- Job: closes the underside of a hollow welded steel leg and passes the dock's weight to two levelling feet.
- Datum: axis of the rear foot, at the leg's underside.
- Feet: M12 studs screwed in from below, at 0 and 596 mm forward. In a storm one foot pushes up with about 850 N, or pulls down with 300 N.
- Walls: side plates 106.2 mm apart inside, centred on the feet. The heel wall's inner face is 39 mm behind the datum. The front wall's inner face is 628.9 mm ahead and leans forward going up.
- A site cable enters from below, 433 mm forward, through a rubber grommet made for a 20 mm hole.
- The closed leg is dip-painted after welding and stands outdoors. Nobody can reach inside above the rear foot.
- 2,000 a year.

The load sits in the middle of a 106 mm span, so thickness comes first. I take the front foot, 33 mm from the end, as a simple strip 66 mm wide less its hole. In 4.76 mm plate, 850 × 106.2 / 4 over a section modulus of 193 mm³ gives 117 MPa, about half the yield of S235. The welded edges make it better than that.

A flat laser-cut blank does the job without any folding. It fills the leg's width, butts against the heel wall and stops 0.1 mm short of the leaning front wall, ready for welding.

The foot threads must be captive, so the two 14.8 mm holes take the collars of M12 weld nuts. Two 20 mm holes follow: one for the cable, one 258 mm ahead of the rear foot. Both let the dip paint in and out, and the free one later drains water.

The model, in CadQuery:

```python
"""Sole. The brief's datum lies at (0, 258, 28); forward is -Y, and up is +Z."""

import cadquery as cq

STEEL = 1.9
FRAME = 3.04
PLATE = 4.76
LEG_WIDTH = 110
SOLE_Z = 28
TOE = (-374, SOLE_Z)
HEEL = (300, SOLE_Z)
FEET_Y = (-338, 258)
WELD_NUT = {8: (14, 6.5, 10.5, 0.9), 12: (19, 10, 14.8, 1.4)}  # DIN 929: flats, height, the sheet's hole, height of the collar
GLAND_AT = (-175, 166)
GROMMET_HOLE = 20
LEG_INSIDE = LEG_WIDTH - 2 * STEEL

sole = (
    cq.Workplane("XY", origin=(0, TOE[0] + 3.2, SOLE_Z))
    .box(LEG_INSIDE, HEEL[0] - FRAME - (TOE[0] + 3.2), PLATE, centered=(True, False, False))
    .faces(">Z")
    .workplane(origin=(0, 0, 0))
    .pushPoints([(0, y) for y in FEET_Y])
    .hole(WELD_NUT[12][2])
    .faces(">Z")
    .workplane(origin=(0, 0, 0))
    .pushPoints([(0, GLAND_AT[0]), (0, 0)])
    .hole(GROMMET_HOLE)  # way in for the site's cable, and a drain
)

result = sole
```
